The wearer of a drilling arm steers its head by a grip, and needs something under the heel of the hand. Datum: the wrist axis where it meets the head's inboard plate; X forward, Y up, mm.

- The plate is flat and ends at y −40. M4 threads lie behind it at (−1.1, −30.1) and (114, −28). Another screw's head, 7.6 mm across, stands on the plate at (15, −30) and must stay clear.
- The grip, a 26 mm round bar, stands on this piece at the second place, pointing inboard. One screw goes through both.
- The heel of the hand lies about 45 below the axis, 20 to 60 ahead of it, and up to 100 inboard of the plate.
- It presses down with up to 50 N.
- Bare skin touches it, so no sharp edges in plan.

Used indoors. Five a year.

A shelf that stands out square from an upright flange is one piece if printed, and needs no mould for five a year. PA12 is also pleasant to touch.

Both walls are 6 mm thick. The flange runs along the plate's lower edge and rises in two ears to the threads. The front ear is clamped under the grip, so grip and rest share a screw.

The shelf's top lies 46 mm below the wrist axis. It is 92 mm wide at the flange and narrows to 46 mm under the hand, with large curves between. At its tip, 104 mm out, 50 N bends the narrow part with about 10 MPa, well within PA12's strength.

The same load makes 5.2 N m at the plate. The hand's middle is 40 mm ahead of the axis, so the rear screw takes nearly two thirds of that, 3.3 N m. It sits 10 mm above the plate's edge and pulls with some 340 N, which an M4 head on 6 mm of nylon can take; the front one, 12 mm above the edge, pulls with 160 N. The rear ear is the weakest place: 18 mm wide, it bends with about 32 MPa, its rounded rims counted, against some 45 that printed PA12 bears.

Left square, the flange's lower rear corner and the rims of both walls would be sharp against bare skin. That corner therefore has a radius of 6 mm, and every outer rim of shelf and flange one of 1.5 mm, which leaves 3 mm of flat edge between two of them. The flange's rim toward the plate is rounded too, since it stands free for 12 mm below the plate's edge.

The part in CadQuery (millimetres):

```python
"""Hand rest. A flange on the head's inboard plate, and a shelf under the heel of the hand."""

from math import cos, radians, sin
import cadquery as cq

RANGE = {"swing": (-20, 70), "shoulder": (-30, 120), "elbow": (0, 120), "wrist": (-30, 30), "hip": (-15, 90), "splay": (-10, 30), "knee": (-5, 120)}


def turned(x, y, angle, about=(0, 0)):
    """The point (x, y) turned by an angle and laid off from another point."""
    c, s = cos(radians(angle)), sin(radians(angle))
    return about[0] + x * c - y * s, about[1] + x * s + y * c


CLEAR = {2: 2.4, 3: 3.4, 4: 4.3, 5: 5.3, 6: 6.6, 8: 8.4}
LINK_R = 21.5
SPACER_D = 8
STOP_OFF = LINK_R + SPACER_D / 2  # a spacer this far off a link's centre line meets its edge
WRIST_STOPS = [turned(-16, STOP_OFF, -RANGE["wrist"][1]), turned(-16, -STOP_OFF, -RANGE["wrist"][0])]
GRIP_AT = (114, -28)
REST_T = 6
REST_Y = -52
REST_REACH = 104
RIM_R = 1.5  # bare skin touches the rims


def outline(corners):
    """A flat outline through corners (x, y) or (x, y, radius)."""
    flat = cq.Sketch().polygon([corner[:2] for corner in corners + corners[:1]])
    for x, y, radius in (corner for corner in corners if len(corner) == 3 and corner[2]):
        flat = flat.reset().vertices(cq.selectors.NearestToPointSelector((x, y, 0))).fillet(radius)
    return flat.reset()


flange = (
    cq.Workplane("XY")
    .placeSketch(outline([(-9, -22, 5), (-9, REST_Y, 6), (104, REST_Y, 6), (123, -38, 6), (123, -19, 6), (104, -19, 5), (92, -36, 8), (9, -36, 5), (6, -22, 5)]))
    .extrude(-REST_T)
)
shelf = (
    cq.Workplane("XZ", origin=(0, REST_Y, 0))
    .placeSketch(outline([(0, 0), (92, 0), (66, -45, 30), (64, -REST_REACH, 4), (18, -REST_REACH, 4), (16, -30, 30)]))
    .extrude(-REST_T)
)
rest = flange.union(shelf)

# All rims but the inner corner, which is the nearest edge; from each straight the rounding runs on round the curves
inner = cq.Vector(40, REST_Y + REST_T, -REST_T)
rest = rest.edges("|X").sort(lambda e: (e.Center() - inner).Length)[1:].fillet(RIM_R)

rest = (
    rest.faces(">Z")
    .workplane(origin=(0, 0, 0))
    .pushPoints([WRIST_STOPS[1], GRIP_AT])
    .hole(CLEAR[4])
)

result = rest
```
